This part joins a gearmotor to the inner face of a crawler's side plate and lines it up with the track shaft on the other side.

The plate is 8 mm thick, with a 47.4 mm hole. Behind it, on the outside, sits a bearing hub with a 47 mm bore; its first bearing begins 4 mm inside. Four M6 screws run from your side into the hub, at ±20 and ±34.6 mm from the axis. The gearhead has a 60 mm square flange, a pilot of 50 x 3 mm, and four M5 screws that come from the motor's side, on a 70 mm circle at 0, 90, 180 and 270 degrees. The track shaft, 24.5 mm across, reaches 4 mm past the plate's inner face.

Torque is 25 N m at peak and 39 N m from the brake. The motor weighs 2.6 kg and is 200 mm long. 100 a year, for wet outdoor use.

Alignment decides this part: the gearhead's pilot and the hub's bore must share one axis. I turn it from 6061 bar in two set-ups, the second held on the finished spigot in soft jaws.

The spigot is 46.95 mm across and 11.7 mm long. It passes through the plate with clearance and enters the hub by 3.7 mm, 0.3 mm short of the bearing. On the motor's side a recess of 50.03 mm, 3.5 mm deep, takes the pilot. A 38 mm bore between them clears the shaft by 6.75 mm all round.

The disc is 96 mm across and 12 mm thick. It has M6 clearance holes for the hub's screws and M5 threads for the gearhead, so the motor comes off without disturbing the hub. The brake's 39 N m puts 39 / 0.035 / 4 = 279 N on each M5 screw.

The part in CadQuery (millimetres):

```python
"""Motor flange."""

from math import sqrt
import cadquery as cq

SIDES = (-1, 1)
CLEAR = {3: 3.4, 4: 4.5, 5: 5.5, 6: 6.6, 8: 9, 10: 11}  # ISO 273 clearance holes
BEARINGS = {6002: (15, 20.4, 32, 9), 6005: (25, 32, 47, 12), 6900: (10, 13.8, 22, 6), 6903: (17, 21.2, 30, 7)}  # bore, inner ring, outside, width; sealed on both sides
PLATE_T = 8
HUB_FLANGE_D = 96
HUB_PCD = 80
HUB_HOLES = [(a * HUB_PCD / 4, b * HUB_PCD / 4 * sqrt(3)) for a in SIDES for b in SIDES]
HUB_BEARING_ZS = (4, 32)
HUB_BORE = BEARINGS[6005][2]
PILOT_L, CAP_T = PLATE_T + HUB_BEARING_ZS[0] - 0.3, 12
GEARHEAD_PILOT = (50, 3)
GEARHEAD_PCD = 70
CAP_BORE = 38  # this flange is clamped to the plate, and takes only the idler cap's 38 mm bore

pilot = (
    cq.Workplane("XY")
    .circle((HUB_BORE - 0.05) / 2)
    .extrude(PILOT_L)
    .faces(">Z")
    .edges()
    .chamfer(0.8)
)

flange = (
    cq.Workplane("XY")
    .circle(HUB_FLANGE_D / 2)
    .extrude(-CAP_T)
    .edges("%CIRCLE")
    .chamfer(0.5)
    .union(pilot)
    .faces("<Z")
    .workplane()
    .cboreHole(CAP_BORE, GEARHEAD_PILOT[0] + 0.03, GEARHEAD_PILOT[1] + 0.5)
)
flange = flange.faces("<Z").edges(cq.selectors.RadiusNthSelector(0)).chamfer(0.5)
flange = flange.faces(">Z").edges(cq.selectors.RadiusNthSelector(0)).chamfer(0.5)

flange = (
    flange.faces("<Z")
    .workplane(origin=(0, 0, 0))
    .pushPoints(HUB_HOLES)
    .hole(CLEAR[6], CAP_T)
    .faces("<Z")
    .workplane(origin=(0, 0, 0))
    .polarArray(GEARHEAD_PCD / 2, 0, 360, 4)
    .hole(5, CAP_T)
)

result = flange
```
